A formed plastic cover goes over a shelf on a cleanroom machine. At each of its two bevelled front corners, a small block on the shelf's base plate gives the cover's screw something to hold. Datum: the base plate's top, where the cover's inner face meets that level.

- **Cover:** wall 3 mm thick, leaning inward by 3° as it rises. A 5 mm hole for an M4 screw, 10 mm long, runs square to the wall and meets its inner face 7.8 mm up.
- **Base plate:** aluminium, 10 mm thick, can be tapped; its edge lies 2.4 mm in from the datum.
- **Fit:** formed walls vary, so the block must be adjustable by 0.5 mm at assembly.
- **Use:** the cover comes off for service, so the thread must stand repeated use.
- **Quantity:** 800 a year, the same part for left and right.

The cover's wall leans by 3°, and a square block would touch it only along a line and bend it as the screw tightens. So the front face is milled to the same 3°, and the M4 thread runs square to it, 7.8 mm above the base. The wall then lies flat on a face 25 mm wide.

The thread is 10 mm deep in 6061. The screw is 10 mm long and passes 3 mm of wall, so it holds in 7 mm, one and three quarter diameters. That is above the usual one and a half for aluminium, and suits a screw that is undone for service and only clamps a plastic wall. Milling from block gives the slanted face without a special tool, and anodising protects it.

Two upright 5 mm holes take M4 screws into the base plate, with 0.5 mm of play each way to follow the cover. They stand 16 mm behind the front, well inside the plate's edge, and 7 mm to each side of the middle. The cover's thread ends in front of them. The block is symmetrical, so one part serves both corners.

The part in build123d (millimetres):

```python
"""Cover block."""

from functools import cache
from math import radians, sin, tan
from build123d import *

SIDES = (-1, 1)
X, Y, Z = Vector(1, 0, 0), Vector(0, 1, 0), Vector(0, 0, 1)
PITCH = {2.5: 0.45, 3: 0.5, 4: 0.7, 5: 0.8, 6: 1, 8: 1.25, 10: 1.5}  # ISO 261 coarse
LOOSE = {3: 3.8, 4: 5}  # holes by which a piece is set
SHELF_T = 3
SHELF_DRAFT = 3
SHELF_SCREW_Z = 770
DOCK_BASE_Z = 762
BLOCK_W, BLOCK_L, BLOCK_H, BLOCK_HOLES = 25, 24, 16, [(s * 7, 16) for s in SIDES]
CUT = Mode.SUBTRACT


def at(point, way=Z, x=None):
    """A place whose z points along way."""
    return Plane(origin=point, x_dir=x or (Y if abs(Vector(way).X) > 0.99 else X - Vector(way) * Vector(way).X), z_dir=way).location


def on_z(points, z):
    return [(x, y, z) for x, y in points]


def outline(corners):
    """A sketch through corners (u, v) or (u, v, radius)."""
    with BuildSketch() as sketch:
        Polygon(*[c[:2] for c in corners], align=None)
        for c in corners:
            if len(c) > 2 and c[2]:
                fillet(sketch.vertices().sort_by_distance(c[:2])[0], c[2])
    return sketch.sketch


def across(axis, level):
    """The plane across an axis; it takes (y, z), (x, z) or (x, y)."""
    return Plane.YZ.offset(level) if axis == X else Plane.XZ.offset(-level) if axis == Y else Plane.XY.offset(level)


def prism(axis, corners, start, end, mode=Mode.ADD):
    extrude(across(axis, start) * outline(corners), amount=end - start, dir=axis, mode=mode)


def rod(points, way, d, length, mode=Mode.ADD):
    with Locations(*[at(p, way) for p in points]):
        Cylinder(d / 2, length, align=(Align.CENTER, Align.CENTER, Align.MIN), mode=mode)


def drill(points, way, d, depth):
    rod(points, way, d, depth, CUT)


def tap(points, way, m, depth):
    """Blind threads, drilled two pitches deeper."""
    drill(points, way, m, depth)
    drill(points, way, m - PITCH[m], depth + 2 * PITCH[m])


BLOCK_WAY = Y.rotate(Axis.X, -SHELF_DRAFT)


@cache
def make_cover_block():
    lean = radians(SHELF_DRAFT)
    rise = SHELF_SCREW_Z - DOCK_BASE_Z - SHELF_T * sin(lean)
    with BuildPart() as piece:
        prism(X, [(0, 0), (BLOCK_L, 0), (BLOCK_L, BLOCK_H), (BLOCK_H * tan(lean), BLOCK_H)], -BLOCK_W / 2, BLOCK_W / 2)
        tap([(0, rise * tan(lean), rise)], BLOCK_WAY, 4, 10)
        drill(on_z(BLOCK_HOLES, 0), Z, LOOSE[4], BLOCK_H)
    return piece.part


result = make_cover_block()
```
